In the dock of a floor robot, a 650 W mains suction motor blows warm air out of its frame. Keep that air away from the electrics beside it, and lead it to slots in the rear wall.

Positions are from the middle of the dock's plan, y rearward, heights from the ground. The motor stands upright at x = 76, y = 5. Its frame is 60 mm across up to height 95, where a wider fan casing begins. A brush holder, 14 x 10 mm in plan, sticks out 42 mm from the axis at 135 degrees; the motor is lowered in last. Its rubber foot is 66 mm across inside a 70 mm ring.

The dock's floor is at 6 mm. The rear wall's inner face is at about y = 51, with slots from x = 46 to 106. Along its foot a rim 3 mm high stands on the floor, from y = 49.6 to the wall. Posts of 17 mm stand at x = 123.5, y = ±30, and a panel at y = -35. Foam 10 mm thick must filter the outgoing air. Two mains leads leave near the floor, toward -x. 60,000 a year.

The part stands beside mains wiring in warm exhaust, so it is moulded in flame-retardant PC-ABS. A hood, open below and behind, leaves the mould on one core.

In plan it is a half circle round the motor, running on as two straight sides to the rear wall. The inside radius is about 36 mm at the floor, which clears the 70 mm ring and leaves some 6 mm round the frame for the air to turn rearward. Walls are 2 mm.

The open end stops at y = 49.3, 0.3 mm short of the rim at the foot of the rear wall. The foam fits in this mouth and stands out to touch the wall, so the air must pass through it to the slots.

The roof ends at 94.5 mm, under the fan casing. Its 61 mm hole leaves 0.5 mm round the frame, and a side notch lets the brush holder pass as the motor is lowered in.

A notch 5 mm high at the floor lets the leads out. Two bosses outside the walls take 2.9 mm screws from below, clear of the air path and the posts.

CAD program (build123d, mm):

```python
"""Motor housing. Shuts the motor's exhaust off from the electrics, and turns it through the outlet foam to the rear vents."""

import math
from build123d import *

WALL = 2.0
DRAFT = 0.6
BIG = dict(d=2.9, length=9.5, head=5.5, high=2.4, pilot=2.3, clear=3.2, boss=6.0)  # thread-forming screws
DOCK_FLOOR_Z = 6.0
DOCK_MOTOR_AT = (76.0, 5.0)
HOUSING_R = 35.4
HOUSING_Z = 94.5
HOUSING_Y = 49.3
BRUSH_HOLDER_ANGLE = 135.0
MOTOR_LEAD_AT = (48.5, 35.0)


def lean(height, draft=DRAFT):
    return abs(height) * math.tan(math.radians(draft))


def polar(r, angle, at=(0, 0)):
    return at[0] + r * math.cos(math.radians(angle)), at[1] + r * math.sin(math.radians(angle))


def poly(points, r=0):
    face = Face(Wire.make_polygon([(*p, 0) for p in points]))
    face = face if face.normal_at().Z > 0 else Face(Wire.make_polygon([(*p, 0) for p in points[::-1]]))
    return face.fillet_2d(r, face.vertices()) if r else face


def rect(x0, x1, y0, y1, r=0):
    return poly([(x0, y0), (x1, y0), (x1, y1), (x0, y1)], r)


def oblong(length, width, at=(0, 0), r=0, angle=0):
    return Location((*at, 0), angle) * rect(-length / 2, length / 2, -width / 2, width / 2, r)


def disc(d, at=(0, 0)):
    return Pos(*at) * Face(Wire.make_circle(d / 2))


def merged(first, *others):
    return first.fuse(*others).clean().face()


def common(first, second):
    return first.intersect(second).face()


def prism(outline, z0, z1, draft=DRAFT, on=Plane.XY):
    """The outline, true to size at z0, drawn to z1 and narrowing by the draft."""
    way = Vector(0, 0, z1 - z0)
    solid = Solid.extrude(Pos(0, 0, z0) * outline, way)
    if draft:
        sides = [f for f in solid.faces() if abs(f.normal_at().Z) < 0.5]
        solid = solid.draft(sides, Plane((0, 0, z0), z_dir=way), draft)
    return on.location * solid


def turned(profile, arc=360, start=0, at=(0, 0), on=Plane.XY):
    """A profile of (radius, height) points, revolved."""
    section = Face(Wire.make_polygon([(r, 0, z) for r, z in profile]))
    return on.location * Pos(*at) * Solid.revolve(section, arc, Axis.Z).rotate(Axis.Z, start)


def pad(outlines, z0, z1, draft=DRAFT, on=Plane.XY, mode=Mode.ADD):
    add([prism(o, z0, z1, draft, on) for o in (outlines if isinstance(outlines, list) else [outlines])], mode=mode)


def pocket(outlines, z0, z1, draft=DRAFT, on=Plane.XY):
    pad(outlines, z0, z1, draft, on, Mode.SUBTRACT)


def seats(d, points, mouth, floor):
    """Deep holes: drafted as a lead-in from the mouth, and true to size over their last stretch."""
    step = floor - math.copysign(2.6, floor - mouth)
    cut(*[turned([(0, mouth), (d / 2 + lean(step - mouth, 0.8), mouth), (d / 2, step), (d / 2, floor), (0, floor)], at=p) for p in points])


def bosses(d, points, z0, z1, on=Plane.XY):
    """Round bosses from z0 to z1, d across at z1."""
    pad([disc(d + 2 * lean(z1 - z0), p) for p in points], z0, z1, DRAFT, on)


def cut(*solids):
    add(list(solids), mode=Mode.SUBTRACT)


HOUSING_SCREWS = [(DOCK_MOTOR_AT[0] + s * (HOUSING_R + WALL + 2.8), DOCK_MOTOR_AT[1] + 8) for s in (1, -1)]


def housing_outline(r, mouth=0):
    x, y = DOCK_MOTOR_AT
    return merged(common(disc(2 * r, DOCK_MOTOR_AT), rect(x - r, x + r, y - r, y)), rect(x - r, x + r, y, HOUSING_Y + mouth))


def housing_notch():
    """The way out for the motor's leads."""
    return oblong(8, 4.8, (DOCK_MOTOR_AT[0] - HOUSING_R - 1, MOTOR_LEAD_AT[1]))


low, outer = DOCK_FLOOR_Z, HOUSING_R + WALL + lean(HOUSING_Z - DOCK_FLOOR_Z)
with BuildPart() as housing:
    pad(housing_outline(outer), low, HOUSING_Z)
    bosses(BIG["boss"], HOUSING_SCREWS, low, low + 10)
    pocket(housing_outline(outer - WALL, 3), low, HOUSING_Z - WALL)
    pocket(housing_notch(), low, low + 5, 2)
    pocket(merged(disc(61, DOCK_MOTOR_AT), oblong(18, 11, polar(33.6, BRUSH_HOLDER_ANGLE, DOCK_MOTOR_AT), angle=BRUSH_HOLDER_ANGLE)), HOUSING_Z - WALL, HOUSING_Z, 0)
    seats(BIG["pilot"] - 0.1, HOUSING_SCREWS, low, low + 8.6)

result = housing.part
```
